A closed robot joint has no fan, and the power transistors on its drive board give off 9 W at full load. This part leads that heat down to an aluminium bearing plate. The datum is the joint's axis at the plate's top face.

- The board's underside is 25 mm above the plate. Transistors and a 1.5 mm insulating pad take up 2.2 mm of that.
- The transistors stand in a row along X, centred at X = −22, Y = 30.5 mm.
- A turning wheel sweeps a radius of 25.4 mm just above the plate. The motor leads begin at Y = 41 mm.
- The plate can be reached from below before assembly; 6 mm of it is left under a screw head.
- The pad conducts 3 W/(m K).
- 3,000 a year.

The part only has to conduct and stand still, so a plain block is enough. It is sawn from 6061 flat bar and tapped; a casting alloy would conduct less.

The height follows from the gap: 25 − 2.2 = 22.8 mm. A footprint of 40 × 8 mm covers the row of transistors. It passes the wheel with about 1.2 mm to spare and stays well clear of the motor leads.

The block loses 9 × 0.0228 / (167 × 0.00032) = 3.8 K over its height. The pad loses 9 × 0.0015 / (3 × 0.00032) = 14 K, so a thicker block would gain little.

Two M3 threads in the underside, 28 mm apart, take screws from below the plate. M3 × 12 screws leave 6 mm in the block, two diameters. They pull it flat onto the plate and leave its top free for the pad.

CAD program (CadQuery, mm):

```python
"""Heat bridge. Leads the transistors' 9 W at full load into the bearing plate and the housing.

The origin is the middle of the underside, at X = -22, Y = 30.5 from the joint's axis; +z points to the board.
"""

import math
import cadquery as cq

PITCH = {3: 0.5}
BRIDGE = dict(long=40, wide=8, high=22.8, span=28, screw=(3, 12), grip=6)


def tapped(m, engaged):
    """Tapped hole, upwards from the origin, for a screw that goes in so far: the tap and the drill each go 1.5 pitches further, or more."""
    pitch = PITCH[m]
    run_out = math.ceil(16 * pitch) / 10
    d = round(m - pitch, 2)
    down, deep = engaged + run_out, engaged + 2 * run_out
    point = d / 2 * math.tan(math.radians(20))
    return (
        cq.Workplane("XZ")
        .polyline([(0, 0), (m / 2, 0), (m / 2, down), (d / 2, down), (d / 2, deep), (0, deep + point)])
        .close()
        .revolve(360, (0, 0), (0, 1))
    )


m, long = BRIDGE["screw"]
threads = tapped(m, long - BRIDGE["grip"])

bridge = cq.Workplane("XY").box(BRIDGE["long"], BRIDGE["wide"], BRIDGE["high"], centered=(True, True, False))
for side in (-1, 1):
    bridge = bridge.cut(threads.translate((side * BRIDGE["span"] / 2, 0, 0)))

result = bridge
```
